A pipette's tip-stripping arm comes off for steam cleaning at 121 °C, by a squeeze of two fingers, and this clip joins it to its pushrod. Heights are from the shoulder at the Ø3 rod's lower end. Below that the rod has a Ø2 pilot 6.5 mm long, and above it a groove of Ø2.1 from 5.4 to 7.4. The handle's underside is at 7.5. The arm is a steel strip, 4.6 wide and 0.76 thick, whose middle plane lies 3.2 in front of the rod's axis. It starts at -1 and has a Ø2 hole at -4. A round nut comes within 2.6 of that plane in front. The rod pushes down with up to 27 N, and on the way back it lifts the arm with up to 3.2 N. 20,000 clips are needed each year.

Repeated steam at 121 °C and springy jaws point to PPSU. I mould the clip over the strip, so no fastener is needed: plastic fills the strip's hole and keys it. The push reaches the strip through its top edge, where 27 N on 4.6 × 0.76 mm is 8 MPa. The rod's shoulder presses on the clip about as hard.

A Ø2.2 hole takes the pilot and keeps the clip straight. Two jaws, 1.05 mm thick and 3 wide, rise beside the rod to 7.0, which is 0.5 below the handle. Their barbs are square underneath and reach 0.4 mm into the groove, so a pull can't cam them open; their sloped tops spread the jaws as the clip is pushed on.

To open them, each jaw has a tab outside that hangs down past the shoulder. Squeezing the two tabs, 10.4 mm across, rocks the jaws outward. The clip's front stands 1.5 mm off the strip's middle plane and clears the nut by 1.1.

The part in CadQuery (millimetres):

```python
"""Release clip. Square barbs hold it on the pushrod; squeezing the tabs rocks them open. Its origin lies on the arm's middle plane, level with the pushrod's shoulder."""

from math import radians, tan
import cadquery as cq

DRAFT = 0.6
SLOPE = tan(radians(DRAFT))
RUN = 0.2
PUSH_Y = 17
PUSH_D = 3
CLIP_H, CLIP_W, JAW_L, JAW_T, JAW_W, BARB = 7, 6.6, 7, 1.05, 3, 0.4
LEAF_L, TAB_L, TAB_W, TAB_IN, TAB_OUT = 4, 4, 1.8, 3.6, (5.2, 4.65)  # squeeze tabs
PILOT_D = 2
SNAP_LOW = 5.4
ARM_Y = 13.8  # middle of the strip
ARM_T, ARM_W, ARM_TOP, ARM_HOLE, ARM_HOLE_Z = 0.76, 4.6, -1, 2, -4

rod_y, half = PUSH_Y - ARM_Y, CLIP_W / 2
inner, tip, catch, waist = PUSH_D / 2 + 0.05, PUSH_D / 2 - BARB, SNAP_LOW + 0.05, (PILOT_D + RUN) / 2 + JAW_T
front, back, leaf = rod_y - JAW_W / 2, rod_y + JAW_W / 2, inner + JAW_T

# A slab that thins by the draft to both sides of a parting across y
low, top, fall = -CLIP_H, rod_y * SLOPE, 30 * SLOPE
shelf = (
    cq.Workplane("YZ")
    .polyline([(0, low), (30, low + fall), (30, top - fall), (0, top), (-30, top - fall), (-30, low + fall)])
    .close()
    .extrude(30, both=True)
)

side = [(half - 0.2, -1.5), (half, 0), (half - 0.1, 0.8), (waist + 0.1, front), (waist, back), (1.2, rod_y + 2.3)]
body = (
    cq.Workplane("XY", origin=(0, 0, -CLIP_H))
    .polyline(side + [(-x, y) for x, y in side[::-1]])
    .close()
    .extrude(CLIP_H + 1)
    .intersect(shelf)
)
pilot = cq.Workplane("XY", origin=(0, rod_y, 0)).circle((PILOT_D + RUN) / 2).extrude(CLIP_H + 1, both=True)

# on each side a leaf, its barb and its tab
jaw_plan = (
    cq.Workplane("XY")
    .polyline([(0, front), (TAB_OUT[0], front), (TAB_OUT[1], front + TAB_W), (TAB_IN, front + TAB_W), (leaf + 0.1, back), (0, back)])
    .close()
    .extrude(JAW_L, both=True)
)
jaws = (
    cq.Workplane("XZ", origin=(0, front, 0))
    .polyline([
        (inner, -1), (waist, -1), (leaf, 0), (leaf, LEAF_L), (TAB_IN, LEAF_L), (TAB_IN, -TAB_L), (CLIP_W, -TAB_L), (CLIP_W, LEAF_L), (leaf, JAW_L),
        (inner + 0.1, JAW_L), (tip, JAW_L - 0.9), (tip, catch), (inner, catch),
    ])
    .close()
    .extrude(-JAW_W)
    .intersect(jaw_plan)
    .mirror("YZ", union=True)
)

# pocket for the arm; the peg through the arm's hole keys it in the clip
peg = cq.Workplane("XZ", origin=(0, 0, ARM_HOLE_Z)).circle(ARM_HOLE / 2).extrude(ARM_T, both=True)
pocket = (
    cq.Workplane("XY", origin=(0, 0, ARM_TOP - CLIP_H))
    .box(ARM_W, ARM_T, CLIP_H, centered=(True, True, False))
    .cut(peg)
)

result = body.cut(pilot).cut(pocket).union(jaws)
```
